In the belly of a toy spider, a 28 mm loudspeaker of 5.5 g faces down on a foam ring, which must stay squeezed from 2 to 1.35 mm so that the rim is sealed. This piece holds it there; taking the back of the speaker's rim as datum, the rim offers a flat land from 11.7 to 14 mm radius, the basket and magnet rise 3.9 mm behind it with two solder joints 9 mm off the axis, and a round wall of 28.3 mm bore stands 0.9 mm above the land. Two posts for 2.6 mm screws stand 20 mm to either side of the axis, with their tops 4.35 mm above the datum. We need 30,000 a year, for dry rooms.

The foam needs an even squeeze all round, so the piece presses with a full ring instead of two fingers. The ring is 27.6 mm outside and 24.4 mm inside where it touches. That puts it wholly on the rim's land and lets it drop inside the 28.3 mm wall.

Its middle is open from end to end, which clears the magnet and lets the two wires out. Two ears, 7 mm wide and 1.6 mm thick, reach out to the screws. Their undersides lie 4.35 mm above the ring's foot, level with the posts. The screws therefore stop on the posts, and the geometry sets the foam's squeeze, not the driver's torque.

It is injection moulded in PP. The ring's outside widens by 0.6° a side toward the ears, so it leaves its mould freely.

The model, in build123d:

```python
"""Speaker clamp. Its ring bears on the speaker's rim at z = 0; its two ears lie on posts."""

import math
from build123d import *

WALL, INNER_WALL = 2.2, 1.6
DRAFT = 0.6  # of the ring's outside and bore, in degrees a side
BELLY = [(3, 66.3, -46.3, 4, 48.3, 3.2), (-2, 65.6, -45.6, 4, 47.7, 3.2), (-8, 63.5, -44, 4, 47, 3.2), (-13, 59, -41, 4, 45.5, 3.2), (-16.5, 52, -37, 4, 43, 3.2),
         (-18, 45, -33, 4, 40, 3.2)]
CLEARANCE_D = 2.9
BOSS_D = 5.6
BELLY_Z = BELLY[-1][0]
CLAMP_SCREW = 20
CLAMP_Z = -9
FOAM_FITTED = 1.35
SPEAKER_D = 28
SPEAKER_RIM_H = 0.6


def tan(degrees):
    return math.tan(math.radians(degrees))


def both(*spots):
    """Each place on the right, and its twin on the left."""
    return [(side * x, y) for x, y in spots for side in (1, -1)]


def turned(profile, plane=Plane.XZ):
    """A profile of radius and height, revolved."""
    with BuildPart() as part:
        with BuildSketch(plane):
            with BuildLine():
                Polyline(*profile, close=True)
            make_face()
        revolve(axis=Axis(plane.origin, plane.y_dir))
    return part.part


def post(d, z0, z1, at=(0, 0), draft=DRAFT, lead=0):
    """A round post or hole, d across at z0, that widens toward z1 by its draft. lead chamfers it at z0, or flares it if negative."""
    high, r = abs(z1 - z0), d / 2
    end = [(r - lead, 0), (r + abs(lead) * tan(draft), abs(lead))] if lead else [(r, 0)]
    return turned([(0, 0), *end, (r + high * tan(draft), high), (0, high)], Plane((*at, z0), x_dir=(1, 0, 0), z_dir=(0, z0 - z1, 0)))


SPEAKER_Z = BELLY_Z + WALL + FOAM_FITTED

rim = SPEAKER_D / 2 - 0.2
seat = CLAMP_Z - SPEAKER_Z - SPEAKER_RIM_H - 0.5
with BuildPart() as clamp:
    add(post(2 * rim, 0, seat + INNER_WALL))
    with BuildSketch(Plane.XY.offset(seat)):
        SlotCenterToCenter(2 * CLAMP_SCREW, BOSS_D + 1.4)
        with Locations(*both((CLAMP_SCREW, 0))):
            Circle(CLEARANCE_D / 2, mode=Mode.SUBTRACT)
    extrude(amount=INNER_WALL)
    add(post(2 * (rim - INNER_WALL), 0, seat + 2 * INNER_WALL), mode=Mode.SUBTRACT)

result = clamp.part
```
